Design the beam that carries a plough's two lower link forks. Sizes are in mm: x forward from the front face of the turnover hub, y sideways from the turnover axis.

- It lies between two decks that are 53 apart. A 50 king pin passes through them at (335, 0), and two 25 lock pins at (237, ±305). The pins must keep it from swinging.
- Deck posts of 40 diameter stand at (135, ±120) and (320, ±215).
- Two lugs hold the upper deck to the mast. Their outer faces are at y = ±247.
- Each fork's inner leg is 150 wide, centred on x = 167, with its inner face at y = ±467.5. The link pin comes 21 through that face, and is kept by an upright linch pin with a 51 ring.
- Each link ball, at y = ±517.5, pulls with 15 kN in work. On a road bump it carries 21 kN upright and pushes rearward with about 50 kN.
- 500 a year, for outdoor use.

One flat S355 plate, 50 mm thick, fits the 53 mm gap and leaves 3 mm for the tolerance of rolled plate. It is plasma-cut; only the king pin's hole is drilled, in a jig. It is painted once the forks are welded on.

The arms are swept back from the king pin to the forks and are 140 mm wide at their ends. Their edges pass the posts with 22 mm or more to spare. Each lock pin stands in a half-round notch in the front edge, cut for 26 mm. One notch bears when the beam tries to swing one way, the other when it swings back.

A slot 56 mm wide and 62 mm deep in each end takes the link pin's end and the 51 mm ring. It leaves 84 mm of plate. On a bump, 21 kN x 112 mm over 84 x 50² / 6 gives 67 MPa there. The 50 kN bends the two 42 mm prongs rearward at the same time: 25 kN x 62 mm over 50 x 42² / 6 adds up to 105 MPa, and its lever beyond them 12 MPa, so about 185 MPa in all. At the king pin, 50 kN x 517 mm over about 150 cm³ gives 172 MPa. The upright load, held by the upper deck's lugs, adds 21 kN x 270 mm over 106 x 50² / 6, or 128 MPa. The sum of 300 MPa is close to the 335 MPa at which S355 of this thickness yields.

The part in CadQuery (millimetres):

```python
"""Cross beam. Swept back from the king pin; the lock pins stand in its notches, and its slotted ends take the linch pins."""

import cadquery as cq

MEDIUM = 15
HITCH_SPAN = 965
HITCH_X = 167
CROSS_END = HITCH_SPAN / 2 - MEDIUM
CROSS_BEAM = 50
KING_PIN_AT, LOCK_PINS_AT = (335, 0), [(237, -305), (237, 305)]
PINS = {"Lock pin": 25, "King pin": 50}


def symmetric(*half):
    """Corners on both sides of the x axis."""
    return [*half, *[(x, -y, *radius) for x, y, *radius in reversed(half) if y]]


def plate(thickness, corners, holes=()):
    """A plate through (x, y) corners, where a third number rounds the corner, less (x, y, d) holes."""
    part = cq.Workplane("XY").polyline([corner[:2] for corner in corners]).close().extrude(thickness / 2, both=True)
    for x, y, *radius in corners:
        if radius:
            part = part.edges(cq.selectors.NearestToPointSelector((x, y, 0))).fillet(*radius)
    for x, y, d in holes:
        part = part.cut(cq.Workplane("XY").center(x, y).circle(d / 2).extrude(thickness, both=True))
    return part


rear, front, slot = HITCH_X - 70, HITCH_X + 70, 28
half = [(245, 0, 100), (rear, 310, 100), (rear, CROSS_END), (HITCH_X - slot, CROSS_END), (HITCH_X - slot, 405, 20),
        (HITCH_X + slot, 405, 20), (HITCH_X + slot, CROSS_END), (front, CROSS_END), (front, 270, 40), (402, 0, 70)]

result = plate(CROSS_BEAM, symmetric(*half), [(*KING_PIN_AT, PINS["King pin"]), *[(*at, PINS["Lock pin"] + 1) for at in LOCK_PINS_AT]])
```
